The fixed half of a music desk's tilt joint sits on the knurled top end of a 7 mm steel rod. Measure from the M5 bolt's axis and the mid-plane of the meshing teeth: the rod's axis is 39 mm behind the bolt and 0.5 mm to this part's side of the mid-plane. The opposite half has 36 V teeth, 0.7 mm high at a radius of 9 mm and running in to 4.5 mm. Its web sweeps over this part from a radius of 10.5 mm, and must be free to lean back 60°. Washer and wing nut need this part to end within 7 mm of the mid-plane. Its underside lands on a 14 mm collar when the column closes. The desk puts 3 N m about the bolt and 2.2 N m sideways. Indoor use, damp hands, 30,000 a year.

Teeth, arm and rod socket come out of one die in zinc, which saves cutting 36 teeth on each of 30,000 pieces. The teeth point along the die's pull, and the sides of cheek and arm have 2° of draft. The socket's two flat ends lie along the pull too, and would drag in the die if they were square: they have 1° each way from the parting line, which takes 0.1 mm off at the edge.

The cheek has a radius of 9.5 mm, just outside the teeth and 1 mm inside the sweeping web. It is 5 mm thick and ends 5.5 mm from the mid-plane. Its bolt hole is 5.4 mm at the teeth; a straight core pin would drag as well, so it has 1°, which opens the hole to 5.6 mm at the washer.

The arm is 10.5 mm high and its top lies only 1 mm above the bolt, so the desk can lean back over it. The 2.2 N m twists it to about 35 MPa, low for zinc.

The socket is 12 mm across and 14 mm tall, drilled right through at 6.9 mm and pressed on the 7 mm rod. Its underside, level with the arm's, has its draft and so meets the collar along the parting line, which is enough for a stop closed by hand. Tumbling and nickel finish it.

The model, in FreeCAD:

```python
"""Lug. Origin on the bolt's axis, half way up the teeth; x to the rear, y up, z toward the wing nut."""

from math import atan2, degrees, radians, sqrt, tan
import FreeCAD as App
import Part
from FreeCAD import Vector


def tand(angle): return tan(radians(angle))


DRAFT, END_DRAFT = 2, 1                    # of the sides; of the socket's flat ends and the bolt hole
ROD_D = 7
CHEEK_R, CHEEK_T, CHEEK_GAP, CHEEK_EDGE = 9.5, 5, 0.5, 1
LUG_REACH, LUG_TOP = 39, 1                  # out to the rod's axis, and low enough for the desk to lean back over the arm
LUG_FILLET = 3
SOCKET_D, SOCKET_H, SOCKET_TIGHT = 12, 14, 0.1  # pressed on the rod's knurled end
TEETH, TOOTH_H, TEETH_IN, TEETH_OUT = 36, 0.7, 4.5, 9
BOLT_HOLE = 5.4


def teeth():
    """A ring of V teeth that point to -z, without flats; they grow in width and height with the radius."""
    sections = []
    for r in (TEETH_IN, TEETH_OUT):
        w, h = r * tand(180 / TEETH), TOOTH_H / 2 * r / TEETH_OUT
        points = [(0, -h), (w, h), (w, CHEEK_GAP), (-w, CHEEK_GAP), (-w, h), (0, -h)]
        sections.append(Part.makePolygon([Vector(r, y, z) for y, z in points]))
    tooth = Part.makeLoft(sections, True, True)
    return [tooth.rotated(Vector(0, 0, 0), Vector(0, 0, 1), i * 360 / TEETH) for i in range(TEETH)]


SOCKET = Vector(LUG_REACH, -CHEEK_R, CHEEK_GAP)


def lug_body():
    # centre of the fillet between the round cheek and the top of the arm
    fillet_y = LUG_TOP + LUG_FILLET
    fillet_x = sqrt((CHEEK_R + LUG_FILLET) ** 2 - fillet_y ** 2)
    angle = degrees(atan2(fillet_y, fillet_x))

    # the drafted sides, in order round the lug: three flats, the fillet and the round cheek
    inset = CHEEK_T * tand(DRAFT)
    top = CHEEK_GAP + CHEEK_T
    low = [
        Vector(0, -CHEEK_R, CHEEK_GAP),
        Vector(LUG_REACH, -CHEEK_R, CHEEK_GAP),
        Vector(LUG_REACH, LUG_TOP, CHEEK_GAP),
        Vector(fillet_x, LUG_TOP, CHEEK_GAP),
    ]
    high = [
        Vector(0, -CHEEK_R + inset, top),
        Vector(LUG_REACH - inset, -CHEEK_R + inset, top),
        Vector(LUG_REACH - inset, LUG_TOP - inset, top),
        Vector(fillet_x, LUG_TOP - inset, top),
    ]
    sides = [
        Part.Face(Part.makePolygon([low[i], low[i + 1], high[i + 1], high[i], low[i]]))
        for i in range(3)
    ]
    sides.append(Part.makeLine(low[3], high[3]).revolve(
        Vector(fillet_x, fillet_y, 0), Vector(0, 0, -1), 90 - angle))
    sides.append(Part.makeLine(low[0], high[0]).revolve(
        Vector(0, 0, 0), Vector(0, 0, -1), 270 - angle))

    caps = []
    for z in (CHEEK_GAP, top):
        rim = [e for side in sides for e in side.Edges if abs(e.CenterOfMass.z - z) < 0.01]
        caps.append(Part.Face(Part.Wire(rim)))

    body = Part.makeSolid(Part.makeShell(sides + caps))
    body = body.makeFillet(CHEEK_EDGE, [
        e for e in body.Edges
        if abs(e.CenterOfMass.z - top) < 0.01 and e.CenterOfMass.x < LUG_REACH - 1
    ])

    # the socket's ends slope both ways from the parting line
    slope = SOCKET_D * tand(END_DRAFT)
    points = [(0, 0), (slope, SOCKET_D), (SOCKET_H - slope, SOCKET_D),
              (SOCKET_H, 0), (SOCKET_H - slope, -SOCKET_D), (slope, -SOCKET_D), (0, 0)]
    ends = Part.Face(Part.makePolygon(
        [SOCKET + Vector(-SOCKET_D, y, z) for y, z in points]
    )).extrude(Vector(2 * SOCKET_D, 0, 0))

    over = 0.2                              # the round is drawn past both ends, then trimmed to them
    socket = Part.makeCylinder(
        SOCKET_D / 2, SOCKET_H + 2 * over, SOCKET - Vector(0, over, 0), Vector(0, 1, 0))
    socket = socket.makeFillet(2 * CHEEK_EDGE, [e for e in socket.Edges if e.CenterOfMass.y > 0])
    socket = socket.common(ends)

    # the core pin draws out toward the washer
    core_pin = Part.makeCone(BOLT_HOLE / 2, BOLT_HOLE / 2 + 2 * CHEEK_T * tand(END_DRAFT), 2 * CHEEK_T)
    return body.fuse(socket).multiFuse(teeth()).cut(core_pin)


rod = Part.makeCylinder(
    (ROD_D - SOCKET_TIGHT) / 2, SOCKET_H + 2, SOCKET - Vector(0, 1, 0), Vector(0, 1, 0))
result = lug_body().cut(rod).removeSplitter()
Part.show(result)
```
